- Closes the left rear corner of a cabinet 1000 mm square and 1720 mm high, between the left door and the rear door. Distances are from the corner's two outer faces, heights from the workshop floor.
- Both door openings begin 150 mm from the corner. Both doors are hinged at this end and locked at the other.
- Each leaf is 20 mm thick, weighs 9 kg and stands 3 mm clear of the opening's edge. It swings about 140° by hand, then comes to rest against this part.
- A frame post, 40 mm square, touches the left side from inside, 105 to 145 mm from the rear face.
- All four corners of the cabinet end at 95 mm, just below the frame. The floor sheet's top is at 152 mm. Below it, and above 1680 mm, folds of floor and roof close the openings; they end 148 mm from the corner.
- Indoors; 60 a year.

This corner has to finish two door openings and stop two doors, with only one post behind it. It is a single sheet of 1 mm DC01, laser cut and bent, then welded to post, floor and roof and powder coated.

Each arm ends in a jamb turned in by 22 mm. That is 2 mm more than the door's thickness, so it lines the 3 mm gap along the leaf over its full depth. It doesn't close the gap, which stays open to the inside but is too narrow for a finger. The fold also stiffens the edge that the open door comes to rest on. The jambs carry no lip for lock cams, because both doors lock at their far edges. The left one clears the post by 4 mm.

The jambs run only from 152 to 1680 mm. Beyond that the arms stop at 148 mm and meet the folds of floor and roof edge to edge. The corner's 24 mm inside radius is bent in small steps, after the jambs.

CAD program (build123d, mm):

```python
"""Left corner. The left rear corner, about its own edge"""

from build123d import *

WIDTH, HEIGHT = 1000, 1720
HALF = WIDTH / 2
SKIN = 1
FOLD = 2 * SKIN  # outside radius of a fold
CORNER, CORNER_R = 150, 24  # the corners' reach along each side, and their inside radius
SKIRT_Z = 95
HEADER_Z = 1680
REBATE = 22
CASTER_H = 101
CASTER_PLATE_T = 10
TUBE = 40
BASE_Z = CASTER_H + CASTER_PLATE_T
FLOOR_Z = BASE_Z + TUBE + SKIN
CUT = Mode.SUBTRACT


def across(axis, level):
    return {"X": Plane.YZ.offset(level), "Y": Plane.XZ.offset(-level), "Z": Plane.XY.offset(level)}[axis]


def prism(sketch, axis, start, end, mode=Mode.ADD):
    extrude(across(axis, min(start, end)) * sketch, amount=abs(end - start), dir=getattr(Axis, axis).direction, mode=mode)


def block(x0, x1, y0, y1, z0, z1, mode=Mode.ADD):
    with Locations(((x0 + x1) / 2, (y0 + y1) / 2, (z0 + z1) / 2)):
        Box(abs(x1 - x0), abs(y1 - y0), abs(z1 - z0), mode=mode)


def outline(*corners):
    """A polygon; a third number rounds that corner."""
    with BuildSketch() as sketch:
        Polygon(*[c[:2] for c in corners], align=None)
        for u, v, radius in (c for c in corners if len(c) == 3):
            fillet(sketch.vertices().sort_by_distance((u, v, 0))[0], radius)
    return sketch.sketch


def folded(t, *corners):
    """The section of a bent sheet that lies to the left of the line. The inside radius is t, or a corner's third number."""
    points = [Vector(*c[:2]) for c in corners]
    lefts = [Vector(0, 0, 1).cross(b - a).normalized() for a, b in zip(points, points[1:])]
    near, far = [], []
    for corner, point, a, b in zip(corners, points, [lefts[0], *lefts], [*lefts, lefts[-1]]):
        other, turn = point + (a + b) * (t / (1 + a.dot(b))), a.cross(b).Z
        r = corner[2] if len(corner) == 3 else t
        radii = [(), ()] if abs(turn) < 1e-6 else [(r + t,), (r,)] if turn > 0 else [(r,), (r + t,)]
        near.append((point.X, point.Y, *radii[0]))
        far.append((other.X, other.Y, *radii[1]))
    return outline(*near, *far[::-1])


def trim_jambs(x0, x1, y0, y1):
    """Jambs run from the floor to the header only."""
    block(x0, x1, y0, y1, SKIRT_Z, FLOOR_Z, CUT)
    block(x0, x1, y0, y1, HEADER_Z, HEIGHT, CUT)


with BuildPart() as corner:
    prism(folded(SKIN, (CORNER, -REBATE), (CORNER, 0), (0, 0, CORNER_R), (0, -CORNER), (REBATE, -CORNER)), "Z", SKIRT_Z, HEIGHT)
    trim_jambs(CORNER - FOLD, HALF, -HALF, 0)
    trim_jambs(0, HALF, -HALF, FOLD - CORNER)

result = corner.part
```
